Container stacks in an open ship's hold need bearers across the floor at each end of a bay. We use 80 a year, all alike.

Datum: the hold's centreline; the hold is 12,700 mm wide. Box corners, 178 mm long and 162 mm wide, come down in pairs at 1,138 and 1,402 mm, and at 3,678 and 3,942 mm, to each side; the last is at 6,218 mm. The floor is held up by girders at 1,270 and 3,810 mm and by the hold's wall at 6,350 mm. A corner's outer end lies 38 mm from the end of the bay.

Each corner presses with 319 kN at rest, and with 440 kN when the ship heaves. Rain falls in and must run fore and aft through five drains, 380 mm wide, at 0, 2,180 and 4,360 mm to each side. A smaller bay of three rows uses the same bearers.

One long bearer would dam the rain, so each line is broken at the five drains. What remains is (12,700 − 5 × 380) / 6 = 1,800 mm a piece. Each inner piece then straddles a girder and takes both corners beside it; the outer ones end at the wall.

Every corner stands 132 mm off its support. That bends the bearer with 440 kN × 0.132 m = 58 kNm. At 400 mm width and 60 mm thickness the modulus is 240,000 mm³, so it sees 242 MPa. A 40 mm plate would reach 545 MPa, over the yield of S355.

The 400 mm width also holds the whole casting, which lies between 38 and 216 mm from the bay's end.

So it is a plain rectangle cut from S355 plate and welded to the floor. It has no holes or handed features, and any piece fits any place.

CAD program (OpenSCAD, mm):

```openscad
// Sleeper. The origin is a lower corner of the piece, not the hold's centreline; X runs along the ship, Y across it, and Z up from the floor.

$fn = 96;

WALL = 6350;
SLEEPER = [400, 60];
GUTTER = 380;
SLEEPER_L = (WALL - 2.5 * GUTTER) / 3;

length = SLEEPER[0];
width = SLEEPER_L;
t = SLEEPER[1];

cube([length, width, t]);
```
